The mast of a shop robot nods when people lean on it. Please design the strut that steadies its left leg.

Zero is the centre of the strut's own spot on the mast's steel foot plate. The leg is an upright stainless tube, 35 across, with its axis 200 behind. A weighing pan hangs between the left and right struts; it is bolted to this one at 184 height, from the side that faces the robot's middle, with an M6 blind nut that needs a 9 mm hole. So the strut must still stand upright at that height. Above the pan you may meet the leg where you like.

Someone leaning beside this leg puts up to 1,000 N up or down through the strut. It is in full view and is wiped with cleaners. 50 a year.

It has to be upright at the pan and then lean over to the leg, so it is one tube with one bend. Stainless 304 welds to the mast and stands the cleaners uncoated.

The tube is 32 x 2. It rises straight from the foot, turns through 56° at a centre-line radius of 160, and climbs at 34° to the leg, which it meets about 400 above the foot. The bend begins at about 187, just above the pan's bolt. The upper end is coped to 35.4, so it fits round the leg for welding.

For strength I take the worst view, that the whole 1,000 N bends the tube over the 194 mm reach: 194 N m on a modulus of 1,330 mm3, or 146 MPa, against a yield of about 200. The 9 mm hole is on the tube's flank, near the neutral axis of that bending, so it costs little.

The model, in build123d:

```python
"""Brace left. The brief's zero, the strut's spot on the foot plate, lies at x = -485, y = 0, z = 244 here.
x points back to the leg, y to the robot's middle, and z up."""

import math
from build123d import *

LEFT, RIGHT = SIDES = (-1, 1)
UP = (0, 0, 1)
UNDER_TOP = (Align.CENTER, Align.CENTER, Align.MAX)
DECK_Z = 238
MAST_X = -285
MAST_D = 35
MAST_WALL = 2
MAST_R = 160
BRACE_X, BRACE_D, BRACE_KNEE, BRACE_RISE, BRACE_END = -485, 32, 516, 34, 6
FOOT_T = 6
FOOT_TOP = DECK_Z + FOOT_T
RIVET_D = 9
PAN_BOLT_Z = 428


def at(point, z_dir=UP, x_dir=None):
    return Location(Plane(point, x_dir=x_dir, z_dir=z_dir))


def inboard(side, x, y, z):
    return at((x, side * y, z), (0, -side, 0), UP)


def bores(places, d, depth):
    """Holes from these places down their z, in the part that is open."""
    with Locations(*places):
        Cylinder(d / 2, depth, align=UNDER_TOP, mode=Mode.SUBTRACT)


def tube(path, d):
    with BuildSketch(Plane(path @ 0, z_dir=path % 0)) as wall:
        Circle(d / 2)
        Circle(d / 2 - MAST_WALL, mode=Mode.SUBTRACT)
    return wall.sketch


BRACE_REACH = MAST_X - BRACE_X - BRACE_END
BRACE_TOP = BRACE_KNEE + BRACE_REACH * math.tan(math.radians(BRACE_RISE))
COPE_D = MAST_D + 0.4
side = LEFT

with BuildPart() as part:
    with BuildLine() as path:
        FilletPolyline((BRACE_X, 0, FOOT_TOP), (BRACE_X, 0, BRACE_KNEE), (BRACE_X + BRACE_REACH, 0, BRACE_TOP), radius=MAST_R)
    sweep(tube(path.wire(), BRACE_D), path.wire())
    bores([(MAST_X, 0, BRACE_TOP + BRACE_D)], COPE_D, 3 * BRACE_D)
    bores([inboard(side, BRACE_X, -BRACE_D / 2, PAN_BOLT_Z)], RIVET_D, BRACE_D / 3)

result = part.part
```
